A wire feeder of 5.6 kg rides on a welding robot's elbow, and most of it hangs out behind. Design what carries it.

Datum: x forward from the elbow's pivot axis, y left from the arm's middle plane. The elbow's top starts at x 24 with a 6 mm round, and is flat and free from x 30 to 128. Between y -45 and 45 it is open, since the forearm's motor goes in there, and nothing else covers that opening from above. Beside it the top has four M6 threads at x 60 and 110, y -55 and 62. The feeder's insulated base is fixed by four M5 screws from above, at (-108, -50), (-108, 60), (-20, -60) and (86, -60). The base has pockets for the M6 heads. A 6 mm cable comes up out of the elbow at (85, 38) and plugs into the feeder.

The elbow tips and swings fast, so count on three times the feeder's weight in any direction. Spatter reaches it. 30 a year.

Everything lies in one plane, so this is a flat plate of S235, laser cut, with the threads tapped in a jig. At 6 mm it gives the M5 screws a full diameter of thread, and no nuts are needed underneath.

It measures 243 x 140 mm and runs from x -116 to 127, which leaves 1 mm at the front. But for that 1 mm, it covers the opening in the elbow's top. Spatter could fall through the gap onto the forearm's motor, so it is filled with heat-resistant silicone once the plate is screwed down. The rear 146 mm hangs free. As a hard case, put three times the feeder's weight on the rear screws, pulling upward. The plate then lifts off the elbow's edge and bends from the M6 screws at x 60, 168 mm away: 165 N x 0.168 m = 28 N m. The section modulus there, less two 7 mm holes, is 126 x 6² / 6 = 756 mm³, so the stress is 37 MPa and the end moves about 0.5 mm. Folded edges would add nothing useful.

The fixing holes are 7 mm. The cable has a 20 mm hole to itself. Corners are rounded to 8 mm, edges tumbled, and the plate is powder coated with its threads masked.

The model, in CadQuery:

```python
"""Feeder shelf."""

import cadquery as cq

SHELF_SCREWS = [(x, y) for x in (60, 110) for y in (-55, 62)]
FEEDER_SHELF_T = 6
FEEDER_SCREWS, FEEDER_PLUG = [(-108, -50), (-108, 60), (-20, -60), (86, -60)], (85, 38)
t = FEEDER_SHELF_T
r = 8

result = (
    cq.Workplane("XY")
    .box(243, 140, t, centered=(True, True, False))
    .edges("|Z")
    .fillet(r)
    .translate((5.5, 2, 0))
    .faces(">Z")
    .workplane(origin=(0, 0, t))
    .pushPoints(SHELF_SCREWS)
    .hole(7)
    .pushPoints([FEEDER_PLUG])
    .hole(20)
    .pushPoints(FEEDER_SCREWS)
    .hole(5)
)
```
